The window of a cast-iron stove door is a 4 mm glass-ceramic pane between soft tapes, with a thin steel frame on top. Eight identical clips press on the frame from the door's inner side.

- Each clip has one M4 screw, 16 mm outside the window opening's edge. The screw's head is 8 mm across.
- The frame covers a strip from 8.5 mm outside that edge to 2 mm inside it. With the tapes squeezed by 1 mm in all, its face is level with the iron round the screw.
- No clip may show through the window.
- On the other side of the screw a rib rises from the iron, 9.5 mm away at the tightest place, with a 2 mm radius at its foot.
- The clips face the fire, and are taken off to change the glass.
- Yearly need: 16,000.

With frame and iron level, the clip can be flat, and at 16,000 a year a flat piece is best stamped from strip. It is 2 mm DC01 steel, tumbled and painted.

From the screw it reaches 14 mm towards the window. That laps the frame by 6.5 mm and stops 2 mm short of the opening, out of sight. The heel behind the screw gives the clip its second bearing on the iron. It is 7 mm long, since the rib's foot radius starts about 7.3 mm from the screw; a longer heel would ride up on it and tilt the clip.

The width of 19 mm spreads the pressure along the frame and leaves more than 7 mm of metal on each side of the 4.5 mm hole. The corners are rounded to 2 mm for the stamping tool.

The model, in CadQuery:

```python
"""Glass clip."""

import cadquery as cq

TAB = 2
CLIP_W = 19
CLIP_REACH = 14
CLIP_HEEL = 7

result = (
    cq.Workplane("XY")
    .center(0, (CLIP_REACH - CLIP_HEEL) / 2)
    .rect(CLIP_W, CLIP_REACH + CLIP_HEEL)
    .extrude(-TAB)
    .edges("|Z")
    .fillet(2)
    .faces(">Z")
    .workplane(origin=(0, 0, 0))
    .hole(4.5)
)
```
